Both ends of an open HTD 5M belt, 18 mm wide, meet under an actuator's carriage and must be held there against 667 N either way. The piece lies below the belt, teeth down, and is drawn up against a bracket by two M4 screws from above, 30 mm either side of the middle.

Heights count from the belt's tooth lands. The bracket is 115 mm long and has a cross slot in the middle, 5 mm wide and 2.8 mm high; the belt's first teeth lie 5 mm from the middle. Grease arrives from one side at -4.5 mm and must reach two 2 mm passages in the bracket, 9.5 mm either side of the centre line. Two magnets, 4 mm across and 6 mm long, face outward at the same height, 12.5 mm along, for position switches. The chamber is 25.4 mm wide with its floor at -12.3 and radii of 1.5 mm at the floor's edges, and the piece has to lie on that floor while the belt is laid in. We make 400 a year.

One plate for both belt ends keeps their pull in line and leaves only two screws to reach. I mill it from 12 mm thick 6061 bar: the plate is 115 × 24 × 8 mm, and with its tongue the piece is 10.7 mm high. That leaves 4.3 mm under the plate. Its edges come to rest on the floor's radii, 0.2 mm up, so it drops 4.0 mm while the belt goes in.

Each end sits in eleven grooves: 667 / (11 × 1.8) = 34 N per cm of tooth from the thrust. The belt's pretension comes on top, with 5 N per cm for every 100 N. The grooves are 2.16 mm deep for 2.06 mm teeth, with bevelled edges. The M4 threads lie in the sixth groove, in the middle of each grip, so the belt is punched there.

A tongue 4.8 mm wide and 2.7 mm high stands between the belt's ends and keys into the bracket, so the screws need not carry the thrust. It also brings the grease up. A 2.5 mm drilling from the side, opened to a 4 mm cone to meet the nozzle, feeds two 2 mm risers through the tongue. The magnets' pockets are 4.2 mm across and 6 mm deep, which leaves room for adhesive.

The part in FreeCAD (millimetres):

```python
"""Belt clamp."""

from math import pi
import FreeCAD as App
import Part
from FreeCAD import Vector

LEAD_IN = 0.5
PORT_Z = 45.8
GREASE_INLET, GREASE_MOUTH, GREASE_WAY = 2.5, 4, 2  # the inlet, its mouth, and the risers to the bracket's two passages
BALL_Y = 18.5
BOND = 0.2
TURN_R = 4.5
RETURN_Y = BALL_Y - 2 * TURN_R
BELT_PITCH = 5
CORD = 0.57
GROOVE_H = 2.16
GROOVE_R = 1.6
MAIN_TEETH = 16
AXLE_Z = 38.1


def pitch_r(teeth):
    return teeth * BELT_PITCH / (2 * pi)


BELT_LAND_Z = AXLE_Z + pitch_r(MAIN_TEETH) - CORD
GRIP_TEETH = 11
GRIP_T = 8
GRIP_EDGE = 0.3
GRIP_SCREW_X = 6 * BELT_PITCH
TONGUE_W = 4.8
TONGUE_TOP_Z = 53
BRACKET_L = (2 * GRIP_TEETH + 1) * BELT_PITCH
BRACKET_W = 24
GREASE_REACH = BRACKET_W / 2 + RETURN_Y + GREASE_WAY / 4  # the inlet ends under the far riser
MAGNET_D, MAGNET_T, MAGNET_X = 4, 6, 12.5
SIDES = (-1, 1)
FRONT = Vector(0, -1, 0)
UP = Vector(0, 0, 1)


def hole(d, depth, point, normal):
    """A drill that enters at point, on a face that looks along normal."""
    return Part.makeCylinder(d / 2, depth, point, -normal)


def lead_in(d, point, normal, size=LEAD_IN):
    return Part.makeCone(d / 2 + size, d / 2, size, point, -normal)


port, side, top = PORT_Z - BELT_LAND_Z, BRACKET_W / 2, TONGUE_TOP_Z - BELT_LAND_Z


def at(x, z):
    """A point of the section, on the back face."""
    return Vector(x, side, z)


# The section, from the lower left corner over the grooves and the tongue
wall_z = GROOVE_R - GROOVE_H
edges = []
run = [at(-BRACKET_L / 2, -GRIP_T), at(-BRACKET_L / 2, 0)]
for k in range(-GRIP_TEETH, GRIP_TEETH + 1):
    if k == 0:
        run += [at(-TONGUE_W / 2, 0), at(-TONGUE_W / 2, top), at(TONGUE_W / 2, top), at(TONGUE_W / 2, 0)]
        continue
    x = k * BELT_PITCH
    left, right = x - GROOVE_R, x + GROOVE_R
    run += [at(left - GRIP_EDGE, 0), at(left, -GRIP_EDGE), at(left, wall_z)]
    edges += Part.makePolygon(run).Edges
    edges.append(Part.Arc(at(left, wall_z), at(x, -GROOVE_H), at(right, wall_z)).toShape())
    run = [at(right, wall_z), at(right, -GRIP_EDGE), at(right + GRIP_EDGE, 0)]
run += [at(BRACKET_L / 2, 0), at(BRACKET_L / 2, -GRIP_T), at(-BRACKET_L / 2, -GRIP_T)]
edges += Part.makePolygon(run).Edges

section = Part.Face(Part.Wire(edges))
clamp = section.extrude(FRONT * BRACKET_W)

for s in SIDES:
    clamp = clamp.cut(hole(4, GRIP_T, Vector(s * GRIP_SCREW_X, 0, 0), UP))

inlet = Vector(0, -side, port)
clamp = clamp.cut(hole(GREASE_INLET, GREASE_REACH, inlet, FRONT))
clamp = clamp.cut(lead_in(GREASE_INLET, inlet, FRONT, (GREASE_MOUTH - GREASE_INLET) / 2))

for s in SIDES:
    clamp = clamp.cut(hole(GREASE_WAY, top - port, Vector(0, s * RETURN_Y, top), UP))
    clamp = clamp.cut(hole(MAGNET_D + BOND, MAGNET_T, Vector(MAGNET_X, s * side, port), Vector(0, s, 0)))

result = clamp
Part.show(result)
```
